- Eight a year, two in each hip yaw drive of a walking robot. One lies on either side of the flexible gear cup's boss, and together they clamp the cup to the output hub.
- The hub's spigot is 15.96 mm across.
- Eight M3 cap screws, class 12.9, stand on a 24 mm circle, the first at 0 degrees. Each pulls about 3.9 kN.
- Four 3 mm spring pins stand on the same circle, the first at 22.5 degrees, 90 apart. They pass right through the lower ring and end 1.7 mm inside the upper one.
- The lower ring also holds down the bearing's inner ring, which is 30 mm inside and 38 outside. It must not touch the outer ring, which begins at 38.1.
- The cup's boss is 32 mm across.
- Peak torque through the joint: 55 N m, in grease.

The screw heads decide the material. An M3 head bears on about 15 mm² round its hole, so 3.9 kN presses with some 265 MPa. 6061 is close to yielding there and could let the screws slacken. 304 stainless hardens quickly where it is pressed, so I take that. It is a flat ring, cut by laser from 3 mm sheet and tumbled; the pin holes are then reamed in a jig.

At 35 mm across, the ring covers the cup's boss and reaches 2.5 mm over the bearing's inner ring, yet stays clear of the outer one. The same ring therefore serves on both sides of the cup. Its 16.4 bore passes the spigot freely, because the pins do the locating.

If the pins alone took 55 N m, each would carry 1,150 N. Even with all of that on the lower ring, 3 x 3 mm of hole wall sees 127 MPa. On the upper ring, which the pins enter by only 1.7 mm, it would be 225 MPa, still less than under the screw heads. About 1.5 mm of metal is left between neighbouring holes.

The model, in build123d:

```python
"""Yaw clamp ring."""

import math
from collections import namedtuple
from functools import cache
from build123d import *

CLEAR = {2: 2.4, 2.5: 2.9, 3: 3.4, 4: 4.5, 5: 5.5, 6: 6.6}
Wave = namedtuple("Wave", "name od width pcd m length proud pitch_d boss bore boss_pcd boss_n hub shaft roller case reader drive motor brake")
YAW_WAVE = Wave("Yaw", 70, 7.5, 62, 3, 33.5, 4.7, 50.8, 32, 16, 24, 8, 21, 9, (30, 55, 10), 75, 49, "Yaw", (50, 14, 22, 35, 26), False)  # size 20
CLAMP_RING_T = 3
X, Y, Z = Vector(1, 0, 0), Vector(0, 1, 0), Vector(0, 0, 1)
UNDER = (Align.CENTER, Align.CENTER, Align.MAX)


def polar(radius, angle):
    return radius * math.cos(math.radians(angle)), radius * math.sin(math.radians(angle))


def seats(way, *points):
    """Places for holes and their screws: z points out of the work."""
    return [Location(Plane(p, x_dir=Y if abs(Vector(way).X) > 0.99 else X - Vector(way) * Vector(way).X, z_dir=way)) for p in points]


def circle_seats(pcd, count, z, way=Z, start=0):
    return seats(way, *[(*polar(pcd / 2, start + 360 * k / count), z) for k in range(count)])


def drill(places, d, depth):
    with Locations(*places):
        Cylinder(d / 2, depth, align=UNDER, mode=Mode.SUBTRACT)


def outline(points, plane=Plane.XY):
    """A face from corners (u, v) or (u, v, radius)."""
    corners, ends = [Vector(p[0], p[1]) for p in points], []
    for k, p in enumerate(points):
        here = corners[k]
        back, on = (corners[k - 1] - here).normalized(), (corners[(k + 1) % len(points)] - here).normalized()
        cut = p[2] / math.tan(math.radians(back.get_angle(on)) / 2) if len(p) > 2 else 0
        ends.append((here + back * cut, -back, here + on * cut))
    return joined(ends, plane)


def joined(ends, plane):
    edges = []
    for (start, way, end), after in zip(ends, ends[1:] + ends[:1]):
        if (end - start).length > 1e-6:
            edges.append(Edge.make_tangent_arc(start, way, end))
        if (after[0] - end).length > 1e-6:
            edges.append(Edge.make_line(end, after[0]))
    return plane * Face(Wire(edges))


def turned(points):
    """The half section of a round piece about z, from corners (diameter, z) or (diameter, z, chamfer)."""
    corners, out = [Vector(p[0] / 2, p[1]) for p in points], []
    for k, p in enumerate(points):
        near = (corners[k - 1], corners[(k + 1) % len(points)])
        out += [corners[k] + (q - corners[k]).normalized() * p[2] for q in near] if len(p) > 2 else [corners[k]]
    return outline([(c.X, c.Y) for c in out], Plane.XZ)


def ring(inside, outside, low, high):
    return turned([(inside, low), (outside, low), (outside, high), (inside, high)])


def cup_dowel_seats(w, z):
    """Dowels between the flexspline's screws take the torque into the hub. They are slotted spring pins, which give where the holes of cup, rings and hub are a few hundredths apart."""
    return circle_seats(w.boss_pcd, w.boss_n // 2, z, Z, 180 / w.boss_n)


def hub_seats(w, z, way=-Z):
    return circle_seats(w.boss_pcd, w.boss_n, z, way)


def clamp_ring(w):
    with BuildPart() as part:
        revolve(ring(w.bore + 0.4, w.roller[0] + 5, 0, CLAMP_RING_T), Axis.Z)
        drill(hub_seats(w, 0), CLEAR[w.m], CLAMP_RING_T)
        drill(cup_dowel_seats(w, CLAMP_RING_T), w.m, CLAMP_RING_T)
    return part.part


@cache
def make_yaw_clamp_ring():
    return clamp_ring(YAW_WAVE)


result = make_yaw_clamp_ring()
```
